Electricians tighten the ten wire clamps of a contactor to 1.2 N m with a No. 2 cross-point driver or a 1 x 5.5 mm blade, and 3,000,000 clamp screws are needed a year. Measured from the terminal strip's front face, the screw runs in an M3.5 x 0.6 thread 2.9 mm long, with 5.8 mm of free depth. It carries a 1 mm thick clamp plate, slipped on through a 3.6 mm hole whose 0.5 mm nearest the head is then staked to 3.2 mm, which must stay on and turn freely; the plate's underside stands 0.4 mm above the strip when empty, 2.9 mm on the thickest wire and 4 mm when fully raised, where the screw must still hold, with its head free to enter a 6.2 mm guard hole.

I head this screw cold from C10C wire and roll its thread, which suits three million a year. Case hardening protects the recess from the drivers, and zinc protects the steel.

The head is 5.8 mm across, so it enters the 6.2 mm guard hole and still gives a 5.5 mm blade its full width at the slot's floor. A 1 mm slot crosses the No. 2 recess, which is 1.7 mm deep and leaves 0.7 mm of head below.

A neck 2.8 mm in diameter and 1 mm long holds the plate, since the 3.5 mm thread cannot pass the staked 3.2 mm eye. The eye is 0.5 mm thick, so the plate has 0.5 mm of play along the neck and turns freely. The neck is no weaker than the thread's root of 2.76 mm. There 1.2 / (0.2 x 0.0035) = 1,700 N gives 1,700 / 6.0 = 283 MPa in tension.

Below the neck come 5.5 mm of thread. Empty, the end stands 5.1 mm behind the strip's face, inside the 5.8 mm available. With the plate fully raised and against the head, 1.5 mm is still in the thread; when the screw lifts the plate by its eye, 1.0 mm is, which still holds the screw.

The model, in CadQuery:

```python
"""Clamp screw. Z = 0 is the head's underside and +Z points to the driver; on an empty clamp Z = 0 lies 1.4 mm in front of the strip's face."""

import cadquery as cq

THREAD = 3.5
SCREW_L, HEAD_D, HEAD_H, HEAD_R, NECK_D, NECK_L = 6.5, 5.8, 2.4, 1, 2.8, 1
RECESS, RECESS_W, RECESS_H, RECESS_CONE, SLOT_H = 4, 1, 1.7, (1.7, 2.9), 1  # cross recess H2, ISO 4757, with a slot for a 1 x 5.5 blade

head = cq.Workplane("XY").circle(HEAD_D / 2).extrude(HEAD_H).faces(">Z").edges().fillet(HEAD_R)
neck = cq.Workplane("XY").circle(NECK_D / 2).extrude(-NECK_L)
thread = (
    cq.Workplane("XY", origin=(0, 0, -SCREW_L))
    .circle(THREAD / 2)
    .extrude(SCREW_L - NECK_L)
    .faces("<Z")
    .edges()
    .chamfer(0.2)
)

top = cq.Workplane("XY", origin=(0, 0, HEAD_H))
cross = top.rect(RECESS, RECESS_W).extrude(-RECESS_H).union(top.rect(RECESS_W, RECESS).extrude(-RECESS_H))  # the wings end square, not on a slope
cone = cq.Workplane(
    obj=cq.Solid.makeCone(RECESS_CONE[0] / 2, RECESS_CONE[1] / 2, RECESS_H, pnt=cq.Vector(0, 0, HEAD_H - RECESS_H))
)
slot = top.rect(2 * HEAD_D, RECESS_W).extrude(-SLOT_H)

result = head.union(neck).union(thread).cut(cross).cut(cone).cut(slot)
```
